This is the base of the bracket that holds a lift drive on a carriage deck. The datum is on the deck, straight under the pinion's axis, in the plane of the reducer's flange; y points toward the ram.

On the base stand an upright, 220 wide from y = 0 to 20, and two ribs, 12 thick at x = ±91, from the upright back to y = -140. The deck is 24 mm steel and ends at an opening at y = 74. The pinion meets its rack at y = 96.5, beyond the deck's edge, and pushes up or down with as much as 14.4 kN. The teeth also push 5.6 kN along x and 5.1 kN along y, 146 mm above the deck.

To set the tooth play, the whole drive must shift 2 mm each way along x and afterwards be fixed for good. It must also go back to the same place after a repair. Number needed: 40 a year.

The pinion overhangs the base, so tipping decides its layout. The base is 280 x 195 x 20 mm S235 and reaches from y = -157.5 to 37.5. With 14.4 kN upward it pivots on its rear edge, 254 mm from the rack: 3.7 kN m. The two front M12 screws, at y = -25, then pull about 13 kN each, and less than 20 kN with the side forces, well within class 8.8.

All four screws sit at x = ±120, outside the ribs, where a washer and key have room. Their slots are 13.5 mm wide with 4 mm between end centres, which gives the 2 mm of slide each way.

Between each pair of screws is an 8 mm dowel hole, reamed together with the deck once the play is set. The dowels keep that setting and find it again after a repair.

The blank is plasma-cut. Welding the upright and ribs bends it, so sole and slots are milled afterwards, and the sole stays unpainted.

CAD program (CadQuery, mm):

```python
"""Z drive foot. Slides in its slots to set the pinion's play, and is then dowelled.

The origin is the middle of the sole, which lies at y = -60 from the brief's datum."""

import cadquery as cq

PLATE = 20
CLEAR = {6: 6.6, 8: 9, 10: 11, 12: 13.5, 16: 17.5, 20: 22}  # ISO 273 clearance holes
DOWEL_HOLE = 7.99
ADJUST = 4  # slots that set each pinion's play
Z_FOOT = (280, 195)
Z_FOOT_PINS = [(-120, -15), (120, -15)]
Z_FOOT_BOLTS = [(x, y + i * 50) for x, y in Z_FOOT_PINS for i in (-1, 1)]

slots = (
    cq.Workplane("XY")
    .pushPoints(Z_FOOT_BOLTS)
    .slot2D(ADJUST + CLEAR[12], CLEAR[12])
    .extrude(PLATE)
)
pins = cq.Workplane("XY").pushPoints(Z_FOOT_PINS).circle(DOWEL_HOLE / 2).extrude(PLATE)

result = (
    cq.Workplane("XY")
    .box(*Z_FOOT, PLATE, centered=(True, True, False))
    .edges("|Z")
    .fillet(5)
    .cut(slots)
    .cut(pins)
)
```
